An installer connecting eight ports needs the T568A and T568B colour codes in view at the back of the module. The chart goes on a flat cover whose centre is the datum: it is flat for 22.6 mm across, and screw washers 7 mm in diameter sit at 67 mm to each side. Four tie bridges, 7 mm long and 3 mm across, stand up from it at 15.5 and 46.5 mm to each side of the centre, and the ramped openings beneath them reach 2.3 mm to either side of the middle line. The chart must stay put up to 60 °C and leave the bridges usable. Plan for 60,000 a year.

The chart should use as much of the flat as it can, because small print is hard to read behind a rack. At 124 x 20 mm it stays 1.5 mm clear of the washers and about 1.3 mm inside the flat on both long sides.

The bridges stand in the middle of that area. Two narrow strips beside them would mean twice the labels to place, so one label has four windows and drops over the bridges, which also locate it lengthwise, to 0.5 mm either way. Across, they leave it 1.5 mm either way, enough for the film to cover the ramps by 0.8 mm, so a placing jig that fits closely over the bridges must keep it within 0.5 mm of the middle line; the cover's long sides are out of reach, with the terminal blocks only 0.2 mm away. Each window is 8 x 6 mm: 0.5 mm clear at the ends of a bridge, and 0.7 mm clear of the ramps, so a tie does not catch the film.

It is self-adhesive PET, 0.15 mm thick, cut with a steel-rule die. The corners are rounded, by 2.5 mm outside and 0.5 mm in the windows, so that they do not lift or tear.

The model, in CadQuery:

```python
"""Wiring label."""

import cadquery as cq

PORTS, PORT_PITCH = 8, 15.5
LABEL_R = 0.5
FILM = 0.15  # self-adhesive write-on film
BOARD_R = 2.5
WIRING_L, WIRING_H, WIRING_GAP_L, WIRING_GAP_H = 124, 20, 8, 6


def row(count, pitch):
    return [(i - (count - 1) / 2) * pitch for i in range(count)]


BLOCK_X = row(PORTS // 2, 2 * PORT_PITCH)

gaps = (
    cq.Workplane("XY")
    .pushPoints([(x, 0) for x in BLOCK_X])
    .rect(WIRING_GAP_L, WIRING_GAP_H)
    .extrude(FILM)
    .edges("|Z")
    .fillet(LABEL_R)
)

label = (
    cq.Workplane("XY")
    .rect(WIRING_L, WIRING_H)
    .extrude(FILM)
    .edges("|Z")
    .fillet(BOARD_R)
    .cut(gaps)
)

result = label
```
